Design the link between a robot's tool clamp and the steel band in which a paper cup hangs. It carries 1 kg at the cup's axis and must not sag visibly. Coffee and milk will run over it.

All sizes are from the centre of the tool flange's face, with the cup upright. The clamp has an aluminium tongue, 18 wide and 10 thick, that leaves its round body 24 mm ahead and ends 52 mm ahead; its flat underside lies 16 mm below the axis. The band is stainless steel, 90 mm across the outside, centred 141 mm ahead, and spans 10 to 24 mm below the axis.

A plastic shell covers the joint. A driver reaches the tongue from below through a window 15 wide, from 29.5 to 50.5 mm ahead. The shell's tip will be cut to suit your part. 300 a year.

A flat strip does this job. It is laser cut from 4 mm stainless 304, which resists milk and cleaners and welds to the band.

The strip is 18 mm wide like the tongue and lies against its underside from 28 mm on. It ends in a hollow of 45 mm radius, so it meets the band along its whole width for the weld. At 16 to 20 mm below the axis it falls within the band's height.

Its weak section runs through the two holes at 40 mm, 101 mm from the cup's axis: 10 x 101 / 30 mm³ gives at most 34 N/mm². The strip sags by about 0.1 mm at the cup.

Five M3 screws go up into the tongue, through 3.4 mm holes in rows at 33, 40 and 47 mm. Their heads all fit inside the window. The foremost screw is pulled hardest, by about 31 N.

The model, in CadQuery:

```python
"""Fork tang. x runs across and y ahead from the flange's face; z = 0 is the underside, 20 mm below the flange's axis, and z points up."""

import cadquery as cq

TONGUE_W = 18
TANG_T, TANG_START = 4, 28
TANG_SCREWS = [(-4, 33), (4, 33), (-4, 40), (4, 40), (0, 47)]
CUP_Z = 141
FORK_BORE = 86
FORK_T = 2
CLEAR = {3: 3.4, 4: 4.5, 5: 5.5, 6: 6.6, 8: 9, 12: 13.5}

end = CUP_Z - FORK_BORE / 2

result = (
    cq.Workplane("XY")
    .moveTo(0, (TANG_START + end) / 2)
    .rect(TONGUE_W, end - TANG_START)
    .extrude(TANG_T)
    .pushPoints(TANG_SCREWS)
    .circle(CLEAR[3] / 2)
    .cutBlind(TANG_T)
    .moveTo(0, CUP_Z)
    .circle(FORK_BORE / 2 + FORK_T)
    .cutBlind(TANG_T)
)
```
